A small robot's tool hangs a gripper and a vacuum ejector ahead of its wrist. This piece carries both.

Datum: centre of the tool flange's face; y forward, x across, z up.

- Mounting disc: front face at y = 10, with two M4 screws at x = ±5, z = 0, that reach 9 mm past it.
- Ejector: stands on top at y = 70, with two M4 threads at x = ±6.5, 9 mm deep.
- Gripper: hangs below at y = 112, with two M4 threads 14 mm ahead of and behind that point, 9 mm deep. Its body is 36 mm wide and 46 mm long.
- The seats for ejector and gripper lie at z = +6 and -6.
- Worst load: 103 N up or down at the gripper, when it jams against the wrist drive's peak torque.
- Dry room, 40 a year.

Two parallel seats 12 mm apart and a square end are what flat bar offers as it comes. I saw 125 mm off a 25 x 12 mm bar of 6061-T6, the nearest stock size, mill it to 24 mm wide, drill and tap it in a jig, and anodise it.

The far end is flush with the gripper's front, at y = 135. The jam load acts 102 mm from the disc, so the root sees 103 × 102 = 10.5 N·m. On a section of 24 x 12 mm that is 18 MPa, and the gripper moves about 0.15 mm.

The end has two M4 threads, 10 mm deep. Both lie at mid-height, so the joint pries over only 6 mm and each screw takes about 0.9 kN. That is the hardest-worked place, though well within an M4.

Gripper and ejector are held by screws through plain 4.5 mm holes. An M4 x 20 leaves 8 mm for their 9 mm threads.

CAD program (CadQuery, mm):

```python
"""Long beam. Its origin is the brief's datum, but forward is -y here."""

import math
import cadquery as cq


def field(columns, rows, across, down):
    """Spots in columns and rows about their middle."""
    return [((i - (columns - 1) / 2) * across, (j - (rows - 1) / 2) * down) for j in range(rows) for i in range(columns)]


def moved(spots, u, v):
    return [(a + u, b + v) for a, b in spots]


PITCH = {3: 0.5, 4: 0.7, 5: 0.8, 6: 1, 8: 1.25, 10: 1.5, 12: 1, 16: 1.5, 25: 1.5}  # M12, M16 and M25 are fine threads
CLEAR = {3: 3.4, 4: 4.5, 5: 5.5, 6: 6.6, 8: 9, 10: 11}
DRILL_POINT = 140
RUN_OUT = 2.5
TOOL_DISC, BEAM, BEAM_SCREWS = (44, 10), (24, 12), [(-5, 0), (5, 0)]
COVER_TOOL = (70, 112)
GRIPPER = (36, 46, 32)
BEAM_HOLES = field(2, 1, 13, 0)
GRIPPER_HOLES = field(1, 2, 0, 28)


def drill_tip(d):
    return d / 2 / math.tan(math.radians(DRILL_POINT / 2))


def tapped(size, depth):
    """Blind thread down -y from the origin, with the tap drill's run-out and point."""
    core = size - PITCH[size]
    floor = depth + RUN_OUT * PITCH[size]
    return (
        cq.Workplane("XY")
        .polyline([(0, -floor - drill_tip(core)), (core / 2, -floor), (core / 2, -depth), (size / 2, -depth), (size / 2, 0), (0, 0)])
        .close()
        .revolve(360, (0, 0), (0, 1))
    )


def tool_beam(ejector, gripper):
    w, h = BEAM
    back, front = -TOOL_DISC[1], -gripper - GRIPPER[1] / 2
    beam = (
        cq.Workplane("XY")
        .box(w, back - front, h)
        .translate((0, (back + front) / 2, 0))
        .faces(">Z")
        .workplane(origin=(0, 0, 0))
        .pushPoints(moved(BEAM_HOLES, 0, -ejector) + moved(GRIPPER_HOLES, 0, -gripper))
        .hole(CLEAR[4])
    )
    for x, z in BEAM_SCREWS:
        beam = beam.cut(tapped(4, 10).translate((x, back, z)))
    return beam


result = tool_beam(*COVER_TOOL)
```
